A welding machine's cabinet stands on four corner legs. This is the rear one, used on the left and the right.

- Length between neighbours: 488 mm, from the foot plate's upper face (datum) to the underside of a 60 mm wide top rail. Both are welded on.
- A levelling foot's M16 stud rises 32 mm into the leg on its axis.
- Cover sheets lie flat on the outer side and on the rear. The rear and side planes are each 30 mm from the axis.
- On the left, a removable rear panel is held by M5 screws on the centre line of the rear face, 152 and 382 mm above the datum. There is no access behind them.
- Load: 3 kN downward, when the machine rocks on two feet.
- Indoor workshop, 120 a year.

The two outer planes and the 60 mm rail above fix a 60 mm square outside, and the stud needs a hollow foot. Square S235 tube gives both with a single saw cut at each end. I take 60 x 60 x 3 mm.

Strength doesn't decide the wall: 3,000 N over about 640 mm² at a screw hole is under 5 MPa. The 3 mm is there to weld to and to grip inserts.

An M5 thread cut in 3 mm would have fewer than four turns and would wear, because the panel comes off for service. So the rear face has two 7 mm holes for rivet nuts, which can be set from outside. Each hole has a 0.5 mm lead-in for the nut's small countersunk head, so the panel lies flat.

The holes are drilled in a jig. Both sides get them, so there is only one leg to stock. On the right they stay empty.

CAD program (build123d, mm):

```python
"""Rear leg. z is up from the workshop floor: the datum, the foot plate's upper face, is at z = 98. The rear face looks along +y."""

from build123d import *

RIGHT = (1, 0, 0)
FRONT = (0, -1, 0)
RIVET_HOLE = {5: 7, 6: 9}
LEAD_IN = 0.5
PLATE = 12
TABLE_T = 12
TABLE_Z = 650
CABINET_Z = 98
DECK_Z = TABLE_Z - TABLE_T
TUBE = 60
TUBE_WALL = 3
TOP_RAIL_H = 40
FRAME_TOP = DECK_Z - PLATE
LEG_TOP = FRAME_TOP - TOP_RAIL_H
REAR_LEG_SCREWS = (250, 480)


def aimed(spots, way):
    return Locations(*[Plane(spot, z_dir=way).location for spot in spots])


ON_BASE = (Align.CENTER, Align.CENTER, Align.MIN)


def boss(spots, way, d, length, mode=Mode.ADD):
    with aimed(spots, way):
        Cylinder(d / 2, length, align=ON_BASE, mode=mode)


def drill(spots, way, d, depth):
    boss(spots, way, d, depth, Mode.SUBTRACT)


def cone_mouth(spots, way, outer, inner):
    with aimed(spots, way):
        Cone(outer / 2, inner / 2, (outer - inner) / 2, align=ON_BASE, mode=Mode.SUBTRACT)


def seat(spots, way, d, depth):
    """A bore that locates something, with its lead-in."""
    drill(spots, way, d, depth)
    cone_mouth(spots, way, d + 2 * LEAD_IN, d)


def tube(w, h, wall):
    with BuildSketch() as section:
        RectangleRounded(w, h, 2 * wall)
        RectangleRounded(w - 2 * wall, h - 2 * wall, wall, mode=Mode.SUBTRACT)
    return section.sketch


spots = [(0, TUBE / 2, z) for z in REAR_LEG_SCREWS]
way = FRONT

with BuildPart() as part:
    extrude(Plane.XY.offset(CABINET_Z) * tube(TUBE, TUBE, TUBE_WALL), LEG_TOP - CABINET_Z)
    seat(spots, way, RIVET_HOLE[6 if way == RIGHT else 5], TUBE_WALL)

result = part.part
```
